- Every few weeks a cryopump is warmed and swept with nitrogen, about 25 l/min. This piece brings the gas from the purge port into the cold shield, so that it sweeps the array there.
- Depths run down from the floor of the port's bore. The port is 304 stainless, with a 6.1 mm hole through its lowest 6 mm.
- The shield's floor lies 80.2 to 81.4 mm down, with a 13 mm hole in line with the port.
- Inside the shield, the array's nearest plate rim begins 109 mm down. The array stays 17 mm clear of the port's axis, and the shield's wall 13 mm.
- In operation the port is at room temperature, the shield near 80 K and the array near 20 K. Nothing warm may touch them, and heat radiated inside the shield must stay well under 1 W.
- Vacuum of 1e-9 mbar.
- Needed: 400 a year.

Gas let out behind the shield would largely miss the array, so a straight tube carries it through the shield's floor. It's 130 mm long: it ends 48.6 mm inside the shield, 21 mm past the first plate's rim.

Drawn 304 tube, 6 mm outside with a 1 mm wall, is sawn to length and welded into the port. The 4 mm bore has 12.6 mm² of area, so 25 l/min flows at 417 cm³/s / 0.126 cm² = 33 m/s, which is gentle enough for a short pipe.

The tube stays warm, but the shield and the array are cold. It has 3.5 mm of room all round in the shield's hole. Play of 0.1 mm over the 6 mm socket could tilt it by about 1.3 mm there, so it still stays clear.

Being thin, it also radiates little. The part inside the shield has 9.2 cm² of surface. At 418 W/m² and an emissivity of about 0.15 when polished, that's 0.06 W.

The part in CadQuery (millimetres):

```python
"""Purge tube."""

import cadquery as cq

PURGE_D = 6
PURGE_T = 1
PURGE_L = 130

d = PURGE_D
inside = PURGE_D - 2 * PURGE_T
length = PURGE_L

result = cq.Workplane("XY").circle(d / 2).circle(inside / 2).extrude(length)
```
